This rail carries the left side of an autoclave's pressure vessel. It joins the tops of two frame uprights, and the vessel's flat steel rim is bolted down on it.

Measure from the front face of the front upright. The uprights occupy 0 to 30 mm and 417 to 447 mm, and both are 30 mm wide across the machine. The rim has two M8 threads in its underside, at 105 and 285 mm, on a line 14 mm inboard of the uprights' outer faces. The screws come from below.

The lid's springs pull up on the hinge with 0.55 kN, 464 mm back. This lifts the rear screw with 0.55 × 359 / 180 = 1.1 kN and presses the front one down with 0.55 kN. The rim reaches 135 °C. The frame is welded, so expect small errors in its width. Volume is 400 a year.

The worst load is upward: 1.1 kN at the rear screw, 132 mm from the rear upright on a free span of 387 mm. Taken as simply supported, that is 1,100 × 255 × 132 / 387 = 96,000 N mm.

A flat strip would bend too easily, so the rail is 30 × 30 × 3 mm angle with one leg hanging down. At the screw hole it has about 645 mm³, which gives 148 MPa. S235 yields at 235 MPa, and the welded ends help further.

Its top leg lies on the uprights and its hanging leg laps their outer faces, so each joint has two faces to weld. The screw line falls 17 mm from the rail's back, where a 13 mm screw head has a flat seat and room beside the leg.

The holes are 9 mm for M8, which takes up errors of the welded frame. The rail is sawn to 447 mm, drilled in a jig and powder coated with the frame.

The part in FreeCAD (millimetres):

```python
"""Left rail, drawn on its side: x points down from the top face, y to the rear and z inboard from the rail's back.

The brief's datum, the front face of the front upright, is at y = -170.
"""

import FreeCAD as App
import Part
from FreeCAD import Vector

FRAME_X, FRAME_FRONT, FRAME_REAR, ANGLE, ANGLE_T = 232, -170, 277, 30, 3
VY = 25
X, SIDES = Vector(1, 0, 0), (-1, 1)

RIM_SCREWS = [Vector(0, VY + u * 90, FRAME_X + ANGLE_T - 218) for u in SIDES]


def block(x0, x1, y0, y1, z0, z1):
    return Part.makeBox(x1 - x0, y1 - y0, z1 - z0, Vector(x0, y0, z0))


def holes(d, places):
    """Holes along x through the top leg, which stands upright here."""
    return [Part.makeCylinder(d / 2, ANGLE_T + 2, place - X, X) for place in places]


part = block(0, ANGLE, FRAME_FRONT, FRAME_REAR, 0, ANGLE)
part = part.cut(block(ANGLE_T, ANGLE + 1, FRAME_FRONT - 1, FRAME_REAR + 1, ANGLE_T, ANGLE + 1))
part = part.cut(holes(9, RIM_SCREWS))

result = part.removeSplitter()
Part.show(result)
```
